The base of a robot arm bolts to a vehicle and holds the first joint's drive. Datum: arm axis at the mounting face; angles from forward.

1. Below: a ring, 190 mm outside and 126 mm inside, takes four M8 screws on a 170 mm circle at 45°. It has 8 mm dowels at 90° and 270° on that circle, 8 mm proud.
2. Above: the drive's flange sits at 104 mm. It has a 107.9 mm spigot and M6 screws on a 120 mm circle at 0, 60, 90, 150, 180, 240, 270 and 330°. The screws reach 9 mm below the flange. The drive and its cables hang 101 mm down.
3. A turning ring, 146.6 mm inside, comes down to 82 mm.
4. Behind: a cable socket, face 104 mm from the axis, centre 36 mm up, body 27 mm, four M3 on a 32 mm square.
5. Tilting moment 480 N m, torque 650 N m.
6. Coolant splashes; 100 a year.

It is a hollow flared body with a box at the back, which suits a sand casting on one core. At 100 a year a pattern pays and a die doesn't. I use A356, machine both ends, the bore, the neck and the socket's face, and paint the rest.

The cavity is 126 mm wide like the ring below, so the drive's tail has 9 mm of air round it. It narrows to a machined 108 mm bore for the spigot. Outside, the neck is 143 mm across and starts at 80 mm, so it stays 1.8 mm inside the turning ring. It is turned true to the bore, because a sand-cast surface can be off by a millimetre or more.

Clear of the screw threads, the thinnest wall that carries load is 9.4 mm, from the cavity's shoulder to the foot of the neck. There 480 N m makes only about 4 MPa, so stiffness and sound casting matter more than strength.

The M8 heads sit on pads milled into the flare, 14 mm above the base. Each pocket leaves a lip at the rim, 2 mm at its thinnest, which carries no load. The M6 threads are 11 mm deep and leave 3 mm of metal to the bore. The screws enter them by 9 mm, one and a half diameters, a usual grip in aluminium. The socket's box has 2° of draft and a 30 mm bore for the wires.

The part in CadQuery (millimetres):

```python
"""Foot."""

import math
import cadquery as cq

FOOT_THREAD = 11
FOOT_D, FOOT_H, FOOT_NECK, FOOT_STEP, FOOT_ROOM, FOOT_CIRCLE, FOOT_PAD = 190, 104, 143, 80, 126, 170, 14
OUTLET_X, OUTLET_Z, OUTLET_W, OUTLET_BORE, SOCKET_PITCH = 104, 36, 52, 30, 32
# the large drive that the foot carries
BODY_D, SEAT_T, MOUNT_CIRCLE, MOUNT_BOLT = 108, 12, 120, 6
MOUNT_ANGLES = [a for a in range(0, 360, 30) if a % 90]
PITCH = {3: 0.5, 6: 1}
CLEAR = {8: 9}

OUTLET = cq.Workplane(cq.Plane((-OUTLET_X, 0, OUTLET_Z), (0, 1, 0), (-1, 0, 0)))
TOP = cq.Workplane("XY", origin=(0, 0, FOOT_H))
UNDERSIDE = cq.Workplane(cq.Plane((0, 0, 0), (1, 0, 0), (0, 0, -1)))


def sin(angle):
    return math.sin(math.radians(angle))


def cos(angle):
    return math.cos(math.radians(angle))


def turned(*corners):
    """A round piece through corners (diameter, z)."""
    points = [(d / 2, z) for d, z in corners]
    return cq.Workplane("XZ").polyline(points).close().revolve(360, (0, 0, 0), (0, 1, 0)).val()


def circle(diameter, angles):
    return [(diameter / 2 * cos(a), diameter / 2 * sin(a)) for a in angles]


def blind(diameter, depth):
    return turned((0, 0), (diameter, 0), (diameter, -depth), (0, -depth - 0.3 * diameter))


def tap(size, depth):
    """A blind thread, with its core hole running on."""
    core, end = round(size - PITCH[size] + 0.01, 1), depth + 1.6 * PITCH[size]
    return turned((0, 0), (size, 0), (size, -depth), (core, -depth), (core, -end), (0, -end - 0.3 * core))


def foot_body():
    """The flared foot with the box for its cable outlet."""
    neck, base = FOOT_NECK / 2, FOOT_D / 2
    flare = (
        cq.Workplane("XZ")
        .moveTo(74, FOOT_STEP)
        .lineTo(neck, FOOT_STEP)
        .lineTo(neck, FOOT_H)
        .lineTo(0, FOOT_H)
        .lineTo(0, 0)
        .lineTo(base, 0)
        .lineTo(base, 24)
        .radiusArc((74, FOOT_STEP), 86)
        .close()
        .revolve(360, (0, 0, 0), (0, 1, 0))
    )
    outlet = (
        cq.Workplane("XZ")
        .center(19 - OUTLET_X, OUTLET_Z)
        .rect(44, OUTLET_W)
        .extrude(OUTLET_W / 2, taper=2)
    )
    return flare.union(outlet).union(outlet.mirror("XZ"))


def foot_room(stock=0.0):
    bore, top = BODY_D - 2 * stock, FOOT_H - SEAT_T
    return turned((0, 0), (FOOT_ROOM, 0), (FOOT_ROOM, top - 16), (bore, top - 4), (bore, FOOT_H), (0, FOOT_H))


def make_foot():
    foot = foot_body().cut(foot_room(2))
    foot = foot.copyWorkplane(TOP).hole(BODY_D, 22)

    # flat face of the cable outlet
    beyond = cq.Workplane("XY").box(150 - OUTLET_X, 100, FOOT_H, centered=(False, True, False))
    foot = foot.cut(beyond.translate((-150, 0, 0)))
    foot = foot.copyWorkplane(OUTLET).hole(OUTLET_BORE, 50)

    socket_thread = tap(3, 8)
    foot = (
        foot.copyWorkplane(OUTLET)
        .rarray(SOCKET_PITCH, SOCKET_PITCH, 2, 2)
        .cutEach(lambda loc: socket_thread.moved(loc), True)
    )

    mount_thread = tap(MOUNT_BOLT, FOOT_THREAD)
    foot = (
        foot.copyWorkplane(TOP)
        .pushPoints(circle(MOUNT_CIRCLE, [a - 60 for a in MOUNT_ANGLES]))
        .cutEach(lambda loc: mount_thread.moved(loc), True)
    )

    # screws that hold the foot down, and its two pins
    foot = (
        foot.copyWorkplane(cq.Workplane("XY", origin=(0, 0, FOOT_PAD + 70)))
        .polarArray(FOOT_CIRCLE / 2, 45, 360, 4)
        .cboreHole(CLEAR[8], 16, 70, FOOT_PAD + 70)
    )
    pin_hole = blind(8.1, 10)
    return (
        foot.copyWorkplane(UNDERSIDE)
        .pushPoints(circle(FOOT_CIRCLE, (90, 270)))
        .cutEach(lambda loc: pin_hole.moved(loc), True)
    )


result = make_foot()
```
